A grinding wheel carries 14 abrasive blocks in a ring-shaped channel. Between each two blocks one of these parts clamps both, so that worn blocks can be changed quickly.

Radii are from the wheel's axis, along the middle of the gap.

- The blocks' ends are flat and slanted. The gap is 71.5 mm wide at radius 799 and 106.5 mm at radius 741.
- The channel's walls lie at radius 708 and 800, and it is 70 mm deep.
- The outer wall has a radial hole at mid-depth for an M20 × 80 cap screw, whose head seats at radius 816.
- The blocks are brittle ceramic with no holes. They must be pressed against the outer wall.
- The wheel turns at 299 rpm. A cut can push one block sideways with 9 kN.
- Coolant and grit reach everything.
- 42 a year.

The gap narrows outward, so a wedge drawn outward by the screw spreads the two blocks and presses them against the outer wall. Rotation helps: at 299 rpm a wedge of about 2.5 kg pulls outward with 2.5 × 0.758 × 31.3² = 1.9 kN.

It is milled from C45, with flanks at the blocks' own slant, about 17 degrees to the radius. Flat contact matters, because an edge would chip the ceramic. The wedge is 113 mm wide inside and 77 mm outside. It overlaps the blocks over 49 × 60 mm, so 9 kN gives about 3 MPa. The screw presses harder: at 80 N·m it pulls with about 80 / (0.2 × 0.02) = 20 kN, which puts 20 / (2 × (sin 17° + 0.15 × cos 17°)) = 23 kN, or 8 MPa, on each block. That is enough against the cut. It must be tightened with a torque wrench and no further, because the 400 N·m usual for an M20 would give about 39 MPa and could crack the ceramic.

It reaches from radius 730 to 790. Of the 10 mm left to the outer wall, 9 mm are its draw, which takes up differences between blocks; then the corners of its flat face meet the curved wall. At 60 mm high it has 5 mm free above and below in the channel.

The hole runs right through, so grit can be flushed out. The screw's tip reaches radius 736, but a standard M20 × 80 cap screw has only 52 mm of thread, which ends at radius 788. If the wedge were threaded up to its outer face, it would jam there, 2 mm short of its place and with none of its draw, and the screw would feel tight while the blocks are loose. So the hole is opened to 22 mm diameter for 15 mm from the outer face, and its M20 thread begins at radius 775, where 39 mm of thread engage. After the full draw of 9 mm it begins at radius 784, still 4 mm short of the end of the screw's thread.

CAD program (OpenSCAD, mm):

```openscad
// Clamp wedge. Its screw draws it outward between two plain segments, and it presses both against the rim
// The origin lies at radius 800 from the wheel's axis, at the wedge's mid-height; x points outward.

$fn = 96;

SEGMENT_R = 800;
SEGMENT = [286, 57, 150];  // length, thickness, height
SEGMENTS = 14;
SEGMENT_SLANT = 30;
WEDGE_RS = [730, 790];
WEDGE_HEIGHT = 60;
BORE_D = 20;  // M20 thread
RELIEF = [22, 15];  // diameter, depth from the outer face; clears the screw's plain shank
eps = 0.1;

function turned(p, angle) = [
    p.x * cos(angle) - p.y * sin(angle),
    p.x * sin(angle) + p.y * cos(angle)
];

// The point at height y on a circle around the wheel's centre.
function on_circle(r, y) = [sqrt(r * r - y * y), y];

// The outer and inner corner of a segment's slanted end, from the wheel's centre.
function segment_end() = [
    on_circle(SEGMENT_R, SEGMENT.x / 2),
    on_circle(SEGMENT_R - SEGMENT.y, SEGMENT.x / 2 - SEGMENT_SLANT)
];

module wedge_plan() {
    corners = [for (corner = segment_end()) turned(corner, -180 / SEGMENTS)];
    outer = corners[0];
    inner = corners[1];
    slope = (inner.y - outer.y) / (inner.x - outer.x);
    flank = [for (r = WEDGE_RS) [r - SEGMENT_R, outer.y + (r - outer.x) * slope]];

    polygon([
        flank[0],
        flank[1],
        [flank[1].x, -flank[1].y],
        [flank[0].x, -flank[0].y]
    ]);
}

difference() {
    linear_extrude(WEDGE_HEIGHT, center = true)
        wedge_plan();

    translate([WEDGE_RS[0] - SEGMENT_R - eps, 0, 0])
        rotate([0, 90, 0])
            cylinder(d = BORE_D, h = SEGMENT_R - WEDGE_RS[0] + eps);

    translate([WEDGE_RS[1] - SEGMENT_R - RELIEF[1], 0, 0])
        rotate([0, 90, 0])
            cylinder(d = RELIEF[0], h = RELIEF[1] + eps);
}
```
